An eight-channel pipetting tool needs a housing that also pushes all eight tips off together when it moves down by 6 mm. Heights are from the underside of the tool's cylinder block, which is 22 x 76 mm and 38 tall: eight round shanks, 6.2 mm in diameter and 9 mm apart, stand out 12 mm below it, and the tips' rims, 7.8 mm across, sit at the shanks' ends. Two M3 cap screws have their heads under the block, 5.5 mm across and 3 mm high, one on each side of the row, 7.2 mm from its line and 20 mm either way from its middle. A lid rests on the housing 76 mm above the datum; its plug, 22.4 x 77.4 mm and 3 deep, has a catch 16 mm long and 0.7 proud on each long side, with its holding edge 1.4 mm below the lid. The lid slides on two hexagon spacers, 5 mm across flats, in holes of 6.2 mm. The lid is pushed with up to 100 N, 26 mm from the middle along the row, and the housing must come off for service. We make 300 a year.

At 300 a year, a deep box with inside recesses is cheaper printed than moulded, and PA12 is tough enough to snap on and off.

The walls are 1.6 mm thick and clear the block by 0.4 mm on the long sides. Recesses 0.6 mm deep take the lid's catches and leave 1 mm of wall. The long walls flex outward, but in square recesses nothing would get them off the catches: the lid lies flush with them and leaves a blade no hold, and the catches' holding edges are square. The upper edge of each recess therefore slopes at 45°, from 1.3 mm below the housing's top at the recess's bottom to 0.7 mm at the wall's inner face. A pull downward takes the lid along to the end of its stroke at most, and then spreads each long wall by the 0.5 mm that frees it. The housing is held by its short ends for this, as a grip on the long walls would press them onto the catches. In use the catches only lift the housing's own 35 g, too little to spread the walls.

At rest the floor lies 0.4 mm above the tips' rims, and still about 0.2 mm when the housing sinks onto its catches. Its eight holes are 6.9 mm in diameter: wide enough for the 6.2 mm shanks, small enough to push on a 7.8 mm rim.

The off-centre push tends to tilt the housing. The spacers guide it at the lid, and the shanks must guide it at the floor, about 80 mm lower, through the whole stroke; the holes alone, with 0.7 mm of play, would let it tilt by 5° even at rest. A rib on the floor therefore lengthens the holes to 8.1 mm; its top stays 0.5 mm below the screws' heads. After the 6 mm stroke it still overlaps the shanks by 2.5 mm; the 2 mm floor alone would have left them. The holes are chamfered at the top to find the shanks.

CAD program (build123d, mm):

```python
"""Row shell. The origin lies over the middle of the row, 83 mm above the underside of the cylinder block; Z points up and the row runs along Y."""

from build123d import *

RIGHT = (1, 0, 0)
BACK = (0, 1, 0)
UP = (0, 0, 1)
SIDES = (1, -1)
HANGING = (Align.CENTER, Align.CENTER, Align.MAX)
CUT = Mode.SUBTRACT


def facing(way, *points):
    """Places at the points, with their z axis along way."""
    return [Plane(origin=p, z_dir=way).location for p in points]


def block(x, y, z, mode=Mode.ADD):
    with Locations((sum(x) / 2, sum(y) / 2, sum(z) / 2)):
        Box(abs(x[1] - x[0]), abs(y[1] - y[0]), abs(z[1] - z[0]), mode=mode)


def boss(seats, d, depth, start=0, mode=Mode.ADD):
    with Locations(*[seat * Pos(0, 0, -start) for seat in seats]):
        Cylinder(d / 2, depth - start, align=HANGING, mode=mode)


def bore(seats, d, depth, start=0):
    boss(seats, d, depth, start, CUT)


def lead_in(seats, d, size=0.5):
    with Locations(*seats):
        Cone(d / 2, d / 2 + size, size, align=HANGING, mode=CUT)


def outline(points, plane=Plane.XY):
    """A polygon; a third number at a corner rounds it."""
    with BuildSketch(plane) as sketch:
        Polygon(*[p[:2] for p in points], align=None)
        for p in points:
            if len(p) > 2:
                fillet(sketch.vertices().sort_by_distance((*p[:2], 0))[0], p[2])
    return sketch.sketch


def oblong(u, v, r):
    return [(u[0], v[0], r), (u[1], v[0], r), (u[1], v[1], r), (u[0], v[1], r)]


def prism(points, axis, span, mode=Mode.ADD):
    """The outline drawn out along X (points are y, z), Y (x, z) or Z (x, y)."""
    plane, way = {"X": (Plane.YZ.offset(span[0]), RIGHT), "Y": (Plane.XZ.offset(-span[0]), BACK), "Z": (Plane.XY.offset(span[0]), UP)}[axis]
    extrude(outline(points, plane), amount=span[1] - span[0], dir=way, mode=mode)


FLANGE_T = 5
CONE_SHANK = 12
CONE_R = 3.1
ROW = [9 * (k - 3.5) for k in range(8)]
ROW_BLOCK_Z = (-83, -45)
LID_Z = (-7, -FLANGE_T)
SHELL_HALF = (13, 43)
SHELL_WALL = 1.6
SHELL_BOTTOM = ROW_BLOCK_Z[0] - CONE_SHANK + 0.4
SHELL_RIB, SHELL_RIB_TOP, SHELL_HOLE = (4.9, 38), ROW_BLOCK_Z[0] - 3.5, 2 * CONE_R + 0.7  # a rib on the floor stays on the cones' shanks through the whole stroke
LID_PLUG, LID_PLAY, BARB, BARB_HALF = 3, 0.2, 0.7, 8  # the shell snaps on the lid's plug, and its long walls must flex off the barbs for service


def shell_ring(z, inset, narrow=0):
    x, y = SHELL_HALF[0] - inset, SHELL_HALF[1] - inset - narrow
    return outline(oblong((-x, x), (-y, y), 4 - min(inset, 2)), Plane.XY.offset(z))


def barbs(play=0, mode=Mode.ADD):
    """Room for the lid's barbs; the upper edges slope at 45 degrees, so that a pull downward spreads the walls."""
    x, z = SHELL_HALF[0] - SHELL_WALL - LID_PLAY + play, LID_Z[0] - LID_PLUG
    for s in SIDES:
        prism([(s * x, z), (s * (x + BARB), z + 1.3), (s * (x + BARB), z + 1.6 + play), (s * x, z + 1.6 + play + BARB)], "Y", (-BARB_HALF - 4 * play, BARB_HALF + 4 * play), mode)


with BuildPart() as shell:
    loft([shell_ring(LID_Z[0], 0, 2.5), shell_ring(SHELL_BOTTOM + 12, 0), shell_ring(SHELL_BOTTOM + 6, 0, 4), shell_ring(SHELL_BOTTOM, 0, 4)], ruled=True)
    loft([shell_ring(LID_Z[0], SHELL_WALL, 2.5), shell_ring(SHELL_BOTTOM + 12.5, SHELL_WALL), shell_ring(SHELL_BOTTOM + 6.5, SHELL_WALL, 4), shell_ring(SHELL_BOTTOM + 2, SHELL_WALL, 4)], ruled=True, mode=CUT)
    block(*[(-half, half) for half in SHELL_RIB], (SHELL_BOTTOM + 1, SHELL_RIB_TOP))
    guides = facing(UP, *[(0, y, SHELL_RIB_TOP) for y in ROW])
    bore(guides, SHELL_HOLE, SHELL_RIB_TOP - SHELL_BOTTOM)
    lead_in(guides, SHELL_HOLE, 0.4)
    barbs(0.1, CUT)

result = shell.part
```
